Between a pallet truck's electronics bay and its lifting mast we need a wall that closes the bay and carries small units. x runs from the centreline, z from the floor.

It stands on a steel cross wall at z 375 and ends under a frame at z 1,041. The steel uprights touch its rear at x ±175 to ±240. A cross bar and the cables over its ends fill x ±240 above z 900. Outer panels leave ±378 free.

Units:
- rear panels: M5 at x ±258, z 429.5, 724.5, 1,019.5
- 80 mm fans at (±315, 900), M4 on 71.5 square
- battery switch, 40 mm body, at (−315, 995), M5 at ±38 across
- wire encoder: M5 at (78, 574) and (78, 666)
- M12 x 1 proximity switches at (−160, 540) and (−160, 870)
- 22 mm hydraulic fitting at (0, 402)
- 30 mm grommet holes at (−105, 880) and (78, 510)

The units are light. 300 a year.

Nothing heavy hangs here, so the threads set the thickness. A 5 mm plate holds six turns of M5 and five of M12 x 1, and the panels, encoder and switches screw straight into it.

It is S355, laser cut and left flat. Welded to the cross wall, both uprights and the cross bar, it is held on enough edges to need no folds. A notch 480 mm wide above z 900 makes room for the cross bar. At 744 mm the wall stays 6 mm inside the panels on each side.

The fans blow through 76 mm openings. The battery switch gets 42 mm, and the hydraulic fitting 30 mm, which leaves 4 mm all round. The panels' six screw holes are left out of the laser cutting, and drilled and tapped after welding, so their rows stay in line; a tap alone would follow a hole that the heat had moved. The other threads are cut then too.

The model, in OpenSCAD:

```openscad
// Back wall.

$fn = 96;

PLATE = 20;                                 // chassis plate
DRIVE_Z = 355;
DRIVE_TOP = DRIVE_Z + PLATE;
WALL_T = 5;                                 // back wall
WALL_HALF = 372;
CROSS_Z = 900;
UPPER_Z = 1041;
GROMMET_WALL = 30;                          // diameter of the cable holes
MAST_OUT = 240;
PORT_Z = 27;
CABLE_X = -105;
COVER_LOW = 381;
COVER_TOP = 1068;
COVER_MID = (COVER_LOW + COVER_TOP) / 2;
PANEL_SCREWS = [for (dz = [-295, 0, 295]) [258, COVER_MID + dz]];
DISCONNECT_AT = [-315, 995];
DISCONNECT_HOLE = 42;
DISCONNECT_HOLES = [[-38, 0], [38, 0]];
FAN_X = 315;
FAN_Z = 900;
FAN_HOLES = [for (x = [-35.75, 35.75], y = [-35.75, 35.75]) [x, y]];
WIRE_ENCODER_AT = [78, 620];
HEIGHT_SWITCHES = [[-160, 540], [-160, 870]];
WIRE_ENCODER_HOLES = [[0, -46], [0, 46]];
SIDES = [1, -1];
eps = 0.01;

// The points and their mirror images across the middle.
function both(points) = [for (s = SIDES, p = points) [s * p[0], p[1]]];

// A closed outline from its right half.
function symmetric(points) = concat(
    points,
    [for (i = [len(points) - 1 : -1 : 0]) [-points[i][0], points[i][1]]]
);

function shifted(points, by) = [for (p = points) p + by];

module holes(points, d) {
    for (p = points)
        translate([p[0], p[1], -eps])
            cylinder(d = d, h = WALL_T + 2 * eps);
}

// Sketch axes x and z; the wall runs from y = 0 to y = WALL_T.
module across() {
    translate([0, WALL_T, 0])
        rotate([90, 0, 0])
            children();
}

WALL_CABLE_HOLES = [[CABLE_X, 880], WIRE_ENCODER_AT - [0, 110]];

module back_wall() {
    across()
        difference() {
            linear_extrude(WALL_T)
                polygon(symmetric([
                    [WALL_HALF, DRIVE_TOP],
                    [WALL_HALF, UPPER_Z],
                    [MAST_OUT, UPPER_Z],
                    [MAST_OUT, CROSS_Z]
                ]));
            holes([[0, DRIVE_TOP + PORT_Z]], 30);
            holes(WALL_CABLE_HOLES, GROMMET_WALL);
            holes(both([[FAN_X, FAN_Z]]), 76);
            holes(both(shifted(FAN_HOLES, [FAN_X, FAN_Z])), 4);
            holes(both(PANEL_SCREWS), 5);
            holes(shifted(WIRE_ENCODER_HOLES, WIRE_ENCODER_AT), 5);
            holes(shifted(DISCONNECT_HOLES, DISCONNECT_AT), 5);
            holes([DISCONNECT_AT], DISCONNECT_HOLE);
            holes(HEIGHT_SWITCHES, 12);
        }
}

back_wall();
```
